Please design the shaft of a drone motor that drives its propeller directly. Heights are from the motor's foot.

- Two 684 bearings, bore 4 mm, sit at 1 to 5 and 8.6 to 12.6. Their outer rings are fixed, and no assembly force may cross the balls. The inner rings are 5.6 mm outside.
- The rotor's cap, with a 5 mm bore, sits from 14.4 to 18 and must not slip.
- The propeller's hub has a 5 mm bore and fills 18 to 25. Above it goes an M5 lock nut 6.6 mm high, which clamps with 500 N.
- Pilots take the rotor off upward for cleaning. They can reach only the shaft's lower end, from below.

Thrust is 16.5 N upward, torque 0.2 N m, speed about 34,000 rpm. Crashes try to bend it. Dust and damp grass. 20,000 a year, and every gram counts.

Crash bending and damp grass suggest a stainless steel that hardens, so it is 420, turned, hardened and ground.

The journal is 3.99 mm and slides in the bearings, so nothing is pressed through the balls. A 5.4 mm step rests on the upper inner ring, and the 6.5 mm collar above it carries the cap, which is pressed on at 5.03 mm. The M5 thread starts at 23.5, inside the hub, so the nut can run right down.

The lower end is tapped M2.5 for a screw and washer that hold the rotor against thrust. It ends at 0.9, so the washer seats on the shaft with 0.1 mm of float, and tightening the screw cannot squeeze the bearings.

A 2.5 mm bore, 18 mm deep from the top, saves about 0.7 g. The thread's core keeps some 7.8 mm², so the nut's 500 N makes 64 MPa.

CAD program (CadQuery, mm):

```python
"""Motor shaft."""

import cadquery as cq

TUBE_TOP = 12.6
BEARING_BORE = 4
BEARING_W = 4
JOURNAL_D = BEARING_BORE - 0.01
Z_BEARINGS = (1, TUBE_TOP - BEARING_W)
CAP_CEILING = 14.4
SEAT_Z = 18
PROP_BORE = 5
SHAFT_TOP = 32
SHAFT_HOLLOW = 2.5
SHAFT_PRESS, END_FLOAT = 0.03, 0.1  # the shaft screw seats on the shaft and can't load the bearings
SHAFT_END = Z_BEARINGS[0] - END_FLOAT
COLLAR_D, COLLAR_Z, ABUTMENT_D = 6.5, 13.2, 5.4
SHAFT_TAP, SHAFT_CORE, SHAFT_TAP_DEPTH, HOLLOW_DEPTH = 2.5, 2.05, 6.5, 18
PRESS_D = PROP_BORE + SHAFT_PRESS

floor = SHAFT_TOP - HOLLOW_DEPTH
shaft = (
    cq.Workplane("XZ")
    .polyline([
        (SHAFT_TAP / 2, SHAFT_END),
        (JOURNAL_D / 2 - 0.3, SHAFT_END),
        (JOURNAL_D / 2, SHAFT_END + 0.3),
        (JOURNAL_D / 2, TUBE_TOP),
        (ABUTMENT_D / 2, TUBE_TOP),
        (ABUTMENT_D / 2, COLLAR_Z),
        (COLLAR_D / 2, COLLAR_Z),
        (COLLAR_D / 2, CAP_CEILING),
        (PRESS_D / 2, CAP_CEILING),
        (PRESS_D / 2, SEAT_Z - 0.3),
        (PROP_BORE / 2, SEAT_Z),
        (PROP_BORE / 2, SHAFT_TOP - 0.5),
        (PROP_BORE / 2 - 0.5, SHAFT_TOP),
        (SHAFT_HOLLOW / 2, SHAFT_TOP),
        (SHAFT_HOLLOW / 2, floor),
        (SHAFT_CORE / 2, floor - 0.15),
        (SHAFT_CORE / 2, SHAFT_END + SHAFT_TAP_DEPTH),
        (SHAFT_TAP / 2, SHAFT_END + SHAFT_TAP_DEPTH),
    ])
    .close()
    .revolve(360, (0, 0, 0), (0, 1, 0))
)

result = shaft
```
